- Keeps dust out of a carriage that runs in a U-shaped rail at up to 1 m/s; one at each end.
- Origin: drive screw's axis, y toward the open side.
- Rail: channel 62 mm wide, y −21 to −4, corner radius 1. Ball tracks of 3.3 mm radius at (±30.5, −11), each with a slot 2 mm high out to x ±36.
- Screw: 16 mm, right-hand, 20 mm lead, groove 1.17 mm deep. The wipers' middles are 100 mm apart, and the groove there lies 12.6 degrees from +x toward −y.
- It lies on a cap face 59 mm wide, y −20 to 14.5, under a steel plate. The plate rests on steel tabs 0.8 mm thick, from x ±21 outward, y −3.5 to 8.5.
- An M6 grease port is at x 15.5, y 9 on one end and mirrored on the other.
- Greased. 800 a year.

NBR stands grease, and a flat sheet cut on a steel-rule die is cheap to make. It is 1 mm thick, so the plate squeezes it by 0.2 mm before it meets the tabs.

The edge follows the channel and the ball tracks 0.2 mm oversize. 0.05 mm would touch without much drag, but a steel-rule die holds only about ±0.25 mm across rubber sheet, so the edge could then stand 0.075 mm clear of the rail on each side. With 0.2 mm the edge always touches, by 0.075 to 0.325 mm, with more drag. In the narrow slots it has 0.2 mm of play instead.

The bore is 15.6 mm, because the die's ±0.25 mm could leave one of 15.9 mm loose on the screw too. A flat on one side of it, 6.9 mm from the axis, reaches 1.1 mm into the groove. At 7.5 mm it would leave an opening up to 0.67 mm high, and grit could pass as well as fine dust. At 6.9 mm it leaves 0.07 mm, and at most 0.2 mm with the die's 0.125 mm a side, so some fine dust can still pass. The groove turns 18 degrees in each millimetre along the screw, so at each face of the wiper one end of the flat overlaps the screw by about 0.7 mm. The rubber must bend aside there, which adds drag.

The wipers are 100 mm apart, exactly five leads, so the groove lies at the same angle at both. One shape therefore serves both ends, put in the same way round. For that it has a 6.6 mm port hole on each side. The bore centres it on the screw, and notches round the tabs, with 0.2 mm of play, keep it from turning.

CAD program (OpenSCAD, mm):

```openscad
// Wiper. Both lie the same way round, so there is a hole for the grease port on each side.

$fn = 96;

CLEARANCE_6 = 6.6;
FLOOR_Y = -21;
WALL_Y = -4;
CHANNEL_W = 62;
CHANNEL_R = 1;
GUIDE_BALL = 6.35;
RACE_X = 30.5;
RACE_Y = -11;
GUIDE_ARCH_R = 3.3;
RELIEF_W = 2;
RAIL_RELIEF_X = 36;
CARRIAGE_W = 60;
CARRIAGE_L = 75;
UNDER_Y = -20;
SCREW_D = 16;
LEAD = 20;
NUT_L = 56;
CLAMP_T = 5;
CLAMP_SINK = 0.2;
NUT_FROM = CLAMP_SINK + CLAMP_T - CARRIAGE_L / 2;
NUT_Z = NUT_FROM + NUT_L / 2;
// the two wipers lie five leads apart
CAP_W = 59;
CAP_TOP = 14.5;
CAP_T = 12;
CAP_R = 1;
NIPPLE_X = 15.5;
NIPPLE_Y = 9;
WIPER_T = 1;
// grip on rail and screw, more than the die's error of 0.125 a side, and the flat in its bore that nearly fills the groove
WIPER_GRIP = 0.2;
WIPER_FLAT = 6.9;
WIPER_PLAY = 0.2;  // in the rail's reliefs and round the strips' tabs
STRIP_T = 0.8;
STRIP_Y = [-3.5, 8.5];
STRIP_TAB = 9.8;
CAP_FACE = CARRIAGE_L / 2 + CAP_T;
SIDES = [1, -1];

module both_sides(x, y) {
    for (side = SIDES)
        translate([side * x, y]) children();
}

module rounded_rectangle(w, h, r) {
    offset(r = r) square([w - 2 * r, h - 2 * r], center = true);
}

// How far an arch's centre lies from the ball's, each way.
function arch_shift(ball, r) = (r - ball / 2) / sqrt(2);

// Section of a ball track: four arcs of radius r that touch the ball at 45 degrees.
module gothic(ball, r) {
    shift = arch_shift(ball, r);
    intersection() {
        translate([shift, shift]) circle(r);
        translate([-shift, shift]) circle(r);
        translate([-shift, -shift]) circle(r);
        translate([shift, -shift]) circle(r);
    }
}

NUT_START = NUT_Z - LEAD / 4;  // where the ball track passes +X

module cap_outline() {
    translate([0, (CAP_TOP + UNDER_Y) / 2])
        rounded_rectangle(CAP_W, CAP_TOP - UNDER_Y, CAP_R);
}

groove_angle = 360 * (CAP_FACE + WIPER_T / 2 - NUT_START) / LEAD;

module wiper() {
    linear_extrude(WIPER_T) {
        difference() {
            union() {
                cap_outline();
                translate([0, FLOOR_Y - WIPER_GRIP + (WALL_Y - FLOOR_Y) / 2])
                    rounded_rectangle(CHANNEL_W + 2 * WIPER_GRIP, WALL_Y - FLOOR_Y, CHANNEL_R);
                both_sides(RACE_X, RACE_Y)
                    gothic(GUIDE_BALL + 2 * WIPER_GRIP, GUIDE_ARCH_R + WIPER_GRIP);
                translate([0, RACE_Y])
                    square([2 * (RAIL_RELIEF_X - WIPER_PLAY), RELIEF_W - 2 * WIPER_PLAY], center = true);
            }
            // notches for the strips' tabs
            both_sides(CARRIAGE_W / 2 + STRIP_T, (STRIP_Y[0] + STRIP_Y[1]) / 2)
                rounded_rectangle(2 * (STRIP_TAB + WIPER_PLAY), STRIP_Y[1] - STRIP_Y[0] + 2 * WIPER_PLAY, 2 * WIPER_PLAY);
            both_sides(NIPPLE_X, NIPPLE_Y)
                circle(d = CLEARANCE_6);
            circle(SCREW_D / 2 - WIPER_GRIP);
        }
        rotate(groove_angle)
            translate([WIPER_FLAT, -SCREW_D / 4])
                square([2, SCREW_D / 2]);
    }
}

wiper();
```
